Inside two joints of a robot, a wiring harness of up to 13 mm passes through a reducer's hollow input shaft that spins at up to 3,000 rpm. Something has to stand between them. It should stay with the slow output side.

Distances run back from the reducer's output face. The output has a recess 41 mm across and 2 mm deep. The link bolted over it has a 33 mm cable hole. The spinning bore, also 33 mm, runs through the reducer and its belt pulley to 67 mm. A motor plate with an opening 35 mm wide begins at 71.5 mm and is 7.9 mm thick; a cable bracket stands beyond it.

The harness twists and rubs a little with each move. The joint is dry inside, and the part goes in from the output side before the link is fitted. 800 a year.

I turn a plain liner from acetal rod. Acetal slides well on both the harness and the shaft, should either touch.

The outside is 31 mm, which leaves 1 mm all round in the spinning bore. The inside is 25 mm, so the wall is 3 mm and the 13 mm harness has room to twist.

A collar 40.8 mm across and 2 mm thick fills the output's recess. The link's 33 mm hole is smaller than the collar, so bolting on the link traps it and no screw is needed. The liner then turns with the output.

It is 76 mm long and ends 4.5 mm inside the motor plate, so the harness never meets the pulley. Both mouths are chamfered, 1.5 mm at the collar and 0.8 mm at the far end, to spare the harness's sleeve.

The model, in CadQuery:

```python
"""Size 32 cable tube."""

import cadquery as cq

SPACER = 20.5
OUTPUT_PROUD = 5
TUBE_COLLAR = 2

# Strain wave unit. Its flange seats on z = 0, the pilot lies below and the output looks toward +z.
height = 20
depth = 26
bore = 33
face = height + OUTPUT_PROUD

TUBE_BORE = 25

# Lines the fast hollow shaft; its collar is trapped between the reducer's output and the link.
inside = TUBE_BORE / 2
outside = bore / 2 - 1
collar = bore / 2 + 3.9
end = -depth - SPACER - 4.5

tube = (
    cq.Workplane("XY", origin=(0, 0, end))
    .circle(outside)
    .circle(inside)
    .extrude(face - end)
)
flange = (
    cq.Workplane("XY", origin=(0, 0, face - TUBE_COLLAR))
    .circle(collar)
    .circle(inside)
    .extrude(TUBE_COLLAR)
)

result = (
    tube.union(flange)
    .edges("%CIRCLE").edges(cq.selectors.RadiusNthSelector(-1)).chamfer(0.3)
    .faces("<Z").edges(cq.selectors.RadiusNthSelector(-1)).chamfer(0.3)
    .faces("<Z").edges(cq.selectors.RadiusNthSelector(0)).chamfer(0.8)
    .faces(">Z").edges(cq.selectors.RadiusNthSelector(0)).chamfer(1.5)
)
```
